- Compound gear between a winch's output shaft and its position sensor. Any play here shows as an error in line position.
- Datum: lower end z 0, on a fixed 2 mm h6 pin; the gear rests on a boss at z 0 and has a stop above it at z 3.85.
- Driver: 12 teeth, module 0.3, 20°, shift +0.4, 6.3 mm away, z 2.0 to 4.5; reduction 30:12.
- Driven wheel: 27 teeth, module 0.3, shift −0.3, on the driver's axis, z 0.2 to 1.6; reduction 27:15.
- Turns ±216°, slowly, against friction only.
- Dry, in a closed case.
- Make 10,000 a year.

With only friction to carry, the gear can be one acetal moulding. Forming both sets of teeth together also fixes their alignment.

The 15-tooth pinion runs from z 0 to 2.2 and covers the driven wheel. The 30-tooth wheel sits above it with a 1.4 mm face, inside the driver's length and 0.6 mm clear of the driven wheel. Profile shifts of +0.3 and −0.4 cancel those of the mates, so both meshes keep the same 6.3 mm centres.

Play is kept small: the teeth are thinned by only 0.02 and 0.03 mm, and the bore is 2.04 mm over its full 3.6 mm length, which limits tilt.

A ring sunk 0.4 mm into the top face keeps the gate's vestige away from the stop.

The model, in FreeCAD:

```python
"""Idler gear."""

import math
import FreeCAD as App
import Part
from FreeCAD import Vector

# module, count, shift, backlash
IDLER_WHEEL = (0.3, 30, -0.4, 0.03)
IDLER_PINION = (0.3, 15, 0.3, 0.02)
PRESSURE_ANGLE = 20


def tip_d(teeth):
    module, count, shift, backlash = teeth
    return module * (count + 2 + 2 * shift)


PIN_MOULDED = 2.04
IDLER_WEB = (3.8, 6.8)
GATE_RECESS = 0.4
IDLER_HEIGHT = 3.6
FEEDBACK_FACE = 1.4


def tan(degrees):
    return math.tan(math.radians(degrees))


def polar(radius, degrees):
    return Vector(radius * math.cos(math.radians(degrees)), radius * math.sin(math.radians(degrees)), 0)


def socket(d, mouth, floor, lead_in):
    """A plain seat with a chamfer at its mouth."""
    seat = Part.makeCylinder(d / 2, mouth - lead_in - floor, Vector(0, 0, floor))
    chamfer = Part.makeCone(d / 2, d / 2 + lead_in, lead_in, Vector(0, 0, mouth - lead_in))
    return seat.fuse(chamfer)


def gear_outline(teeth):
    """Involute spur teeth; the first points along +x."""
    module, count, shift, backlash = teeth
    pitch = module * count / 2
    base, root, tip = pitch * math.cos(math.radians(PRESSURE_ANGLE)), pitch - module * (1.25 - shift), tip_d(teeth) / 2
    thickness = module * (math.pi / 2 + 2 * shift * tan(PRESSURE_ANGLE)) - backlash

    def involute(radius):
        angle = math.acos(min(base / radius, 1))
        return math.tan(angle) - angle

    def flank(radius, middle, side):
        return polar(radius, middle + side * math.degrees(thickness / (2 * pitch) + involute(pitch) - involute(radius)))

    foot = base if base > root + 0.05 else root
    edges = []
    for k in range(count):
        middle = 360 * k / count
        if foot > root:
            edges.append(Part.LineSegment(flank(root, middle, -1), flank(foot, middle, -1)).toShape())
        edges.append(Part.Arc(*[flank(radius, middle, -1) for radius in (foot, (foot + tip) / 2, tip)]).toShape())
        edges.append(Part.LineSegment(flank(tip, middle, -1), flank(tip, middle, 1)).toShape())
        edges.append(Part.Arc(*[flank(radius, middle, 1) for radius in (tip, (foot + tip) / 2, foot)]).toShape())
        if foot > root:
            edges.append(Part.LineSegment(flank(foot, middle, 1), flank(root, middle, 1)).toShape())
        edges.append(Part.LineSegment(flank(root, middle, 1), flank(root, 360 * (k + 1) / count, -1)).toShape())
    return Part.Face(Part.Wire(edges))


def sunk_web(diameters, face):
    """A shallow ring in a moulded wheel's face, which keeps the gate's vestige below that face."""
    inner, outer = diameters[0] / 2, diameters[1] / 2
    draft = GATE_RECESS * tan(10)
    floor = Vector(0, 0, face - GATE_RECESS)
    ring = Part.makeCone(outer - draft, outer, GATE_RECESS, floor)
    return ring.cut(Part.makeCone(inner + draft, inner, GATE_RECESS, floor))


pinion = gear_outline(IDLER_PINION).extrude(Vector(0, 0, IDLER_HEIGHT - FEEDBACK_FACE))
wheel = gear_outline(IDLER_WHEEL).extrude(Vector(0, 0, FEEDBACK_FACE))
wheel.translate(Vector(0, 0, IDLER_HEIGHT - FEEDBACK_FACE))

gear = pinion.fuse(wheel).removeSplitter()
gear = gear.cut(sunk_web(IDLER_WEB, IDLER_HEIGHT))
gear = gear.cut(socket(PIN_MOULDED, IDLER_HEIGHT, 0, 0.2))

result = gear.removeSplitter()
Part.show(result)
```
